The hinge of a binocular head needs a lid that keeps dust off the prism below and shows the eye spacing. It sits on one half of the head, in a round 28.4 mm well; take the rim of that well and the hinge axis as datums. The prism's top is 6 mm below the rim. The tube flanges around the lid leave a 33.8 mm circle and end 4.5 mm above the rim. Each flange can be set up to 0.4 mm off centre, to bring the two images together. Each eyepiece is 38 mm from the hinge axis, so a spacing s belongs to a fold of 2 acos(s / 76). The other half carries an index line just outside the circle, which stands at 45 degrees on the lid when the fold is zero. Spacings from 55 to 75 mm should be readable. It carries no load beyond a wiping cloth with 70% ethanol. 20,000 a year.

With no load to carry, this is a plain ABS moulding, and its scale comes out of the mould with it.

The lid is 32.4 mm across at the rim, which leaves 0.7 mm to the flanges as they swing past. A flange set 0.4 mm towards the lid still leaves 0.3 mm, and the lid's play in the well can take 0.05 mm of that. A rim of 32.8 mm would leave only 0.1 mm, and the play could take half of it. Castings vary by more. The lid is 4.5 mm high, so its top lies level with theirs. A spigot of 28.3 mm centres it in the well and gives a surface for glue. It reaches 2.8 mm down and stays 3.2 mm above the prism. The top is 2.2 mm thick and the spigot's wall a little under 2 mm. The rim between them is solid, about 4 mm thick, and will cool more slowly.

Five lines, 0.4 mm wide and 0.2 mm deep, mark 55 to 75 mm in steps of 5. They follow the cosine, so they are not evenly spaced: 75 mm lies at a fold of 18.6 degrees, 70 at 45.8 and 55 at 87.3. Each runs out to the edge, next to the index line. Without figures nobody could tell 60 from 65, so 55, 65 and 75 stand inside their lines, 2 mm high and 0.2 mm deep. They read outwards, along the lines.

The round spigot does not set the lid's angle. When the lid is glued, hold the eyepieces' axes 65 mm apart and turn it until the 65 line meets the index line.

The part in OpenSCAD (millimetres):

```openscad
// Hinge cap. Its ticks read the eye spacing, 55 to 75 in steps of 5.
// The hinge axis is z, and the rim of the well lies at z = 66 (HALF_H).
// Glued with its 65 line at the index line, while the eyepieces stand 65 apart.

$fn = 192;

EYE_X = 38;
KNUCKLE_R = 16.5;
HALF_H = 66;
FLANGE_TOP = 70.5;
CAP_SEAT = 28.4;

RIM_R = KNUCKLE_R - 0.5;    // top of the rim, before rounding
SKIRT_R = KNUCKLE_R - 0.3;  // foot of the rim, clear of a flange set 0.4 off centre
ROUND = 0.6;
ROUND_STEPS = 16;

// Figures as strokes, 2 high and 1.2 wide over all
STROKE = 0.3;
FIVE = [[0.9, 0.85], [0, 0.85], [0, 0], [0.9, 0], [0.9, -0.85], [0, -0.85]];
SIX = [[0.9, 0.85], [0, 0.85], [0, -0.85], [0.9, -0.85], [0.9, 0], [0, 0]];
SEVEN = [[0, 0.85], [0.9, 0.85], [0.3, -0.85]];

module cap_profile() {
    // the rim leans out slightly towards its foot
    lean = atan((SKIRT_R - RIM_R) / (FLANGE_TOP - HALF_H));
    round_x = RIM_R - ROUND / tan((90 + lean) / 2);
    round_z = FLANGE_TOP - ROUND;

    polygon(concat(
        [[0, FLANGE_TOP]],
        [for (i = [0 : ROUND_STEPS])
            let (a = 90 - (90 - lean) * i / ROUND_STEPS)
            [round_x + ROUND * cos(a), round_z + ROUND * sin(a)]],
        [
            [SKIRT_R, HALF_H],
            [(CAP_SEAT - 0.1) / 2, HALF_H],
            [(CAP_SEAT - 0.2) / 2, HALF_H - 2.8],
            [(CAP_SEAT - 3.8) / 2, HALF_H - 2.8],
            [(CAP_SEAT - 4.2) / 2, FLANGE_TOP - 2.2],
            [0, FLANGE_TOP - 2.2]
        ]
    ));
}

module spacing_tick(start, end, eyes = 2 * EYE_X) {
    rotate([0, 0, 45 - 2 * acos(eyes / 2 / EYE_X)])
        translate([start, -0.2, FLANGE_TOP - 0.2])
            cube([end - start, 0.4, 1.2]);
}

module figure(path) {
    for (i = [1 : len(path) - 1])
        hull()
            for (p = [path[i - 1], path[i]])
                translate(p) circle(d = STROKE, $fn = 16);
}

// two figures, the second a five, that read outwards and finish at radius end
module spacing_figures(end, tens, eyes) {
    rotate([0, 0, 45 - 2 * acos(eyes / 2 / EYE_X)])
        translate([end - 2.65, 0, FLANGE_TOP - 0.2])
            linear_extrude(height = 1.2) {
                figure(tens);
                translate([1.6, 0]) figure(FIVE);
            }
}

difference() {
    rotate_extrude() cap_profile();
    for (eyes = [55 : 5 : 75])
        spacing_tick(KNUCKLE_R - 5, KNUCKLE_R, eyes);
    for (mark = [[55, FIVE], [65, SIX], [75, SEVEN]])
        spacing_figures(KNUCKLE_R - 5.5, mark[1], mark[0]);
}
```
